- Job: floor, front and rear wall of a tracked mine robot's explosion-proof hull. 40 a year.
- Heights run down from the underside of the top flange, lengths back from the hull's front face.
- The top flange is 893 long. Side walls close both sides, with inner faces 428 apart.
- Bulkheads, 8 thick, stand at 160 and 392. Behind the second, a 120 wide girder is welded along the floor's middle; between the two, three ribs 25 wide lie 107 apart.
- The battery's underside lies 156 down. The ground is 277 down, and 95 of it must stay clear.
- Rear wall, on the centreline: two M22 entries 29 and 75 down and one M16 at 117, threaded in a pad outside. Front wall: an M8 test port, 65 to the left and 11 down, threaded in a boss 18 across and 12 thick that is welded on inside.
- It bears 1 MPa inside, and slides over stones outside.

The pressure sets the thickness. Beside the rear girder the floor spans (428 − 120) / 2 = 154 mm. As a clamped strip of 6 mm it sees 154² / (2 × 6²) = 329 MPa, so I take S355 and no thinner sheet.

Front, floor and rear are one laser-cut sheet with three bends of 8 mm inside radius. That leaves no seam across the floor; the hull's seams run only along the two sides and the top. The sheet is 428 wide and fits between the planes of the side walls' inner faces.

The inside is 166 deep, which leaves 10 under the battery for the floor's ribs, and the belly clears the ground by 105. From 85 mm below the flange the front slopes back 40 mm to the floor, over a height of 172 − 85 = 87 mm. That takes off the corner that would catch first, but at atan(87 / 40) = 65° to the ground it is too steep to ride up on a stone: with friction of 0.4 (22°) between steel and stone, a push lifts the hull with only tan(90° − 65° − 22°) = 0.05 of its force. A fixed stone that stands between the tracks and is higher than the belly stops the robot and must be driven round; the floor slides only over stones that the tracks, which reach out ahead of the hull, have lifted it onto.

The four openings are plain clearance holes, 24, 24, 17.5 and 9 mm, because 6 mm of wall is too thin for their threads.

CAD program (build123d, mm):

```python
"""Hull tub. z = 0 is the ground, and the top flange's underside is at z = 277; the front face is at y = -372, and +x is the robot's left."""

import math
from collections import namedtuple
from build123d import *

HULL_X, HULL_FRONT, HULL_REAR, HULL_BELLY, HULL_TOP = 220, -372, 521, 105, 295
CHIN_Z, CHIN_BACK = 192, 40
FACING = 2  # what is milled off a flame path after welding
SIDE_T = 6
TUB_T = 6
TUB_R = 8
FLANGE_T = 20 - FACING
INNER_X = HULL_X - SIDE_T
WALL_TOP = HULL_TOP - FLANGE_T
TEST_PORT = (65, 266)
STOP_Z = 248
KEY_Z = 202
SOCKET_Z = 160
PITCH = {2.5: 0.45, 3: 0.5, 4: 0.7, 5: 0.8, 6: 1, 8: 1.25, 10: 1.5, 16: 1.5, 20: 1.5, 22: 1.5, 32: 1.5}
CLEAR = {3: 3.4, 4: 4.5, 5: 5.5, 6: 6.6, 8: 9, 10: 11, 16: 17.5, 22: 24}
Y = Vector(0, 1, 0)
Drilling = namedtuple("Drilling", "at way d depth tap blind sink ream", defaults=(False, False, 0, False))


def clear(at, way, size, depth, sunk=False):
    return Drilling(Vector(at), way, CLEAR[size], depth, sink=round(2.24 * size, 2) if sunk else 0)


def pairs(items):
    return list(zip(items, [*items[1:], items[0]]))


def section(*corners):
    """Half the section of a round piece, from corners (diameter, z) or (diameter, z, chamfer)."""
    spots, points = [Vector(c[0] / 2, 0, c[1]) for c in corners], []
    for k, c in enumerate(corners):
        beside = (spots[k - 1], spots[(k + 1) % len(spots)])
        points += [spots[k] + (p - spots[k]).normalized() * c[2] for p in beside] if len(c) > 2 else [spots[k]]
    return Face(Wire.make_polygon(points))


def hole_corners(h):
    """A blind thread has two more pitches of core hole under it, and the drill's point."""
    mouth = [(0, 0), (h.sink, 0), (h.d, (h.sink - h.d) / 2)] if h.sink else [(0, 0), (h.d, 0)]
    if not h.blind:
        return [*mouth, (h.d, h.depth), (0, h.depth)]
    core, end = core_size(h.d), h.depth + 2 * PITCH[h.d]
    return [*mouth, (h.d, h.depth), (core, h.depth), (core, end), (0, end + 0.3 * core)]


def core_size(size):
    return 6.8 if size == 8 else round(size - PITCH[size], 2)


def drill(holes):
    add([Plane(h.at, z_dir=h.way) * Solid.revolve(section(*hole_corners(h)), 360, Axis.Z) for h in holes], mode=Mode.SUBTRACT)


def flip(p):
    return Vector(-p.X, p.Y, p.Z)


def across(a, b):
    """The facet between the edge from a to b and its image on the right side."""
    return [flip(Vector(a)), Vector(a), Vector(b), flip(Vector(b))]


def outward(corners):
    return sum((a.cross(b) for a, b in pairs(corners)), Vector()).normalized()


def neighbour(corners, a, b, skin):
    """The facet beyond the edge a-b, and the angle through which the skin turns there, positive if convex."""
    middle = (a + b) / 2
    for other in skin:
        if other is not corners and any((b - a).dot(d - c) < 0 and (c - middle).length + (d - middle).length - (d - c).length < 1e-6 for c, d in pairs(other)):
            n, m = outward(corners), outward(other)
            return other, math.atan2(n.cross(m).dot((b - a).normalized()), n.dot(m))
    return None, 0


def flat_part(corners, strip, skin, t, r):
    """What stays flat of a facet: it ends where a bend starts, and at a seam where the two sheets touch."""
    n, lines, points = outward(corners), [], []
    for a, b in pairs(corners):
        along = (b - a).normalized()
        inward, (other, angle) = n.cross(along), neighbour(corners, a, b, skin)
        if any(other is f for f in strip):
            back = (r + t * (angle > 0)) * math.tan(abs(angle) / 2)
        elif other:
            back = t * math.tan(max(angle, 0) / 2)
        else:
            back = t * n.Z / inward.Z if inward.Z > 0.5 and n.Z > 0 else 0
        lines.append((a, along, inward, back))
    for (_, along, inward, back), (a, _, next_inward, next_back) in pairs(lines):
        if abs(sine := along.dot(next_inward)) > 1e-6:
            points.append(a + inward * back + along * ((next_back - back * inward.dot(next_inward)) / sine))
        elif abs(back - next_back) > 1e-6:
            points += [a + inward * back, a + inward * next_back]
    return points


def bend_between(first, second, strip, skin, t, r):
    """A bend's two ends on the edge of the first facet's flat part, and its angle."""
    a, b = next((a, b) for a, b in pairs(first) if neighbour(first, a, b, strip)[0] is second)
    along, angle = (b - a).normalized(), neighbour(first, a, b, strip)[1]
    back = (r + t * (angle > 0)) * math.tan(abs(angle) / 2)
    reach = [[(p - a).dot(along) for p in flat_part(f, strip, skin, t, r) if abs((p - a).cross(along).length - back) < 1e-4] for f in (first, second)]
    start = a + outward(first).cross(along) * back
    return start + along * max(map(min, reach)), start + along * min(map(max, reach)), angle


def fold(strip, skin, t, r):
    for f in strip:
        extrude(Face(Wire.make_polygon(flat_part(f, strip, skin, t, r))), t, dir=-outward(f))
    for first, second in zip(strip, strip[1:]):
        (a, b, angle), n = bend_between(first, second, strip, skin, t, r), outward(first)
        axis = Axis(a - n * (r + t), b - a) if angle > 0 else Axis(a + n * r, a - b)
        revolve(Face(Wire.make_polygon([a, b, b - n * t, a - n * t])), axis, math.degrees(abs(angle)))


TUB_LINE = [(HULL_FRONT, WALL_TOP), (HULL_FRONT, CHIN_Z), (HULL_FRONT + CHIN_BACK, HULL_BELLY), (HULL_REAR, HULL_BELLY), (HULL_REAR, WALL_TOP)]
TUB = [across((INNER_X, *b), (INNER_X, *a)) for a, b in zip(TUB_LINE, TUB_LINE[1:])]
TUB_HOLES = [clear((TEST_PORT[0], HULL_FRONT, TEST_PORT[1]), Y, 8, TUB_T)]
ENTRIES = {"Stop button": (STOP_Z, 22), "Key switch": (KEY_Z, 22), "Charging socket": (SOCKET_Z, 16)}  # height and thread

with BuildPart() as tub:
    fold(TUB, TUB, TUB_T, TUB_R)
    drill([*TUB_HOLES, *(clear((0, HULL_REAR, z), -Y, size, TUB_T) for z, size in ENTRIES.values())])

result = tub.part
```
